- Links a dish's tilting bracket to the clamp on its mast.
- Datum: the pivot axis, which runs across; y up, z toward the mast.
- Bracket: cheeks 150 mm apart inside. M8 pivot bolts on the axis and M8 lock bolts at y = 64 pass through both parts and pull them together with about 11 kN each.
- Clamp: four M8 carriage bolts with 8.3 mm square necks, at x = ±45, y = 0 and 64, pulling 6 kN each. Jaws 120 mm long lie across the saddle's mast side.
- Room: within 35 mm of the middle, stay behind z = -25, so that a radio can be drawn off the dish.
- Wind: 1,090 N, and 80 N m about the mast or the pivots.
- Outdoors for ten years.
- 20,000 a year.

The saddle needs a flat back for the jaws and two ears for the bracket, so a U bent from one strip is enough. It is 3 mm S355, pierced and bent in a progressive die and hot-dip galvanised.

Outside it measures 149.7 mm, which leaves 0.15 mm on each side for the zinc. The lock bolts close that gap when they are tightened.

The web's front lies at z = -22, inside the radio's limit. The ears turn back toward the mast and are 36 mm deep. The jaws fit between them with about 12 mm to spare at each end.

Square holes of 9 mm keep the carriage bolts from turning, so only the nuts need a spanner. The ear holes are 8.4 mm, and the zinc closes them to about 8.3.

All holes lie evenly about the middle of the 88 mm height, so the saddle fits either way up.

The model, in OpenSCAD:

```openscad
// Saddle; y up, z toward the mast.
//
// The origin is the middle of the web's front, 32 mm above the pivot axis and 22 mm in front of it.

$fn = 96;

T = 3;
MOUNT_W = 150;
EAR_PLAY = 0.15;
PIVOT_BACK = 22;
PIVOT_D = 8.4;
LOCK_R = 64;
SADDLE_W = MOUNT_W - 2 * EAR_PLAY;
SADDLE_H = 88;
EAR_H = 36;
EAR_R = 10;
CLAMP_X = 45;
CLAMP_Y = 32;
SQUARE = 9;
SQUARE_R = 1;
EPS = 0.01;

function arc(x, y, r, from, to) =
    [for (a = [from : 360 / $fn : to]) [x + r * cos(a), y + r * sin(a)]];

// A rectangle that stands on y = 0, with its two lower corners rounded.
module round_bottom(width, height, r) {
    polygon(concat(
        [[-width / 2, height]],
        arc(-width / 2 + r, r, r, 180, 270),
        arc(width / 2 - r, r, r, 270, 360),
        [[width / 2, height]]
    ));
}

// A strip bent to a U, by its outside sizes.
module channel(width, height, t, length) {
    rotate([90, 0, 0])
        linear_extrude(length, center = true)
            difference() {
                round_bottom(width, height, 2 * t);
                translate([0, t])
                    round_bottom(width - 2 * t, height - t + EPS, t);
            }
}

// The saddle's outline from the side, with the ears' corners rounded.
module ear_outline() {
    rotate([90, 0, 90])
        linear_extrude(SADDLE_W + 2 * EPS, center = true)
            translate([0, EAR_H])
                mirror([0, 1])
                    round_bottom(SADDLE_H, EAR_H + EPS, EAR_R);
}

module clamp_holes() {
    for (x = [-CLAMP_X, CLAMP_X], y = [-CLAMP_Y, CLAMP_Y])
        translate([x, y, -EPS])
            linear_extrude(T + 2 * EPS)
                offset(r = SQUARE_R)
                    square(SQUARE - 2 * SQUARE_R, center = true);
}

module pivot_holes() {
    for (y = [-LOCK_R / 2, LOCK_R / 2])
        translate([0, y, PIVOT_BACK])
            rotate([0, 90, 0])
                cylinder(h = SADDLE_W + 2 * EPS, d = PIVOT_D, center = true);
}

module saddle() {
    difference() {
        intersection() {
            channel(SADDLE_W, EAR_H + EPS, T, SADDLE_H + 2 * EPS);
            ear_outline();
        }
        clamp_holes();
        pivot_holes();
    }
}

saddle();
```
